Battery packs are strapped down on a drone's deck, beside the avionics. A small stop at a pack's side or end should guide it in and keep it off its neighbours; the straps carry the flight loads.

- The deck is 2 mm thick, with two 3.4 mm holes 16 mm apart for each stop.
- The pack is 180 × 78 × 65 mm with 4 mm edge radii, and lies on a 3 mm pad.
- The line through the holes runs 2.5 mm from the pack at its side, and 5 mm from it at an end.
- Behind the side stop, avionics begin 7.5 mm from the hole line.
- Nothing sharp may touch the pack.
- Under a cover, -20 to 45 °C.
- 540 a year.

With the straps taking the load, this is a guide and not a bracket. A printed block of ASA is enough, and needs no mould for 540 small pieces.

It is 24 mm long and 4 mm thick, centred on the hole line, so its face stands 0.5 mm from the pack's side and 3 mm from its end. The height is 14 mm. The pad takes 3 mm of that and the pack's edge radius 4 mm, which leaves 6 mm against the flat of the pack, below a 1 mm chamfer round the top. The chamfer leads the pack in, and the upright corners are rounded to 1.5 mm.

Two 3 mm pegs, as long as the deck is thick, go into the 3.4 mm holes with room for glue. They place the stop and keep it from turning, without a screw head near the pack. It is printed with the pegs up.

CAD program (CadQuery, mm):

```python
"""Pack stop. Its pegs are bonded in the deck; the chamfers lead the pack in."""

import cadquery as cq

PLATE_T = 2
STOP_L = 24
STOP_T = 4
STOP_H = 14
STOP_PEG_D = 3
STOP_PEG_AT = 8

stop = (
    cq.Workplane("XY")
    .box(STOP_L, STOP_T, STOP_H, centered=(True, True, False))
    .edges("|Z")
    .fillet(1.5)
    .faces(">Z")
    .edges()
    .chamfer(1)
)

pegs = (
    cq.Workplane("XY")
    .pushPoints([(s * STOP_PEG_AT, 0) for s in (1, -1)])
    .circle(STOP_PEG_D / 2)
    .extrude(-PLATE_T)
)

result = stop.union(pegs)
```
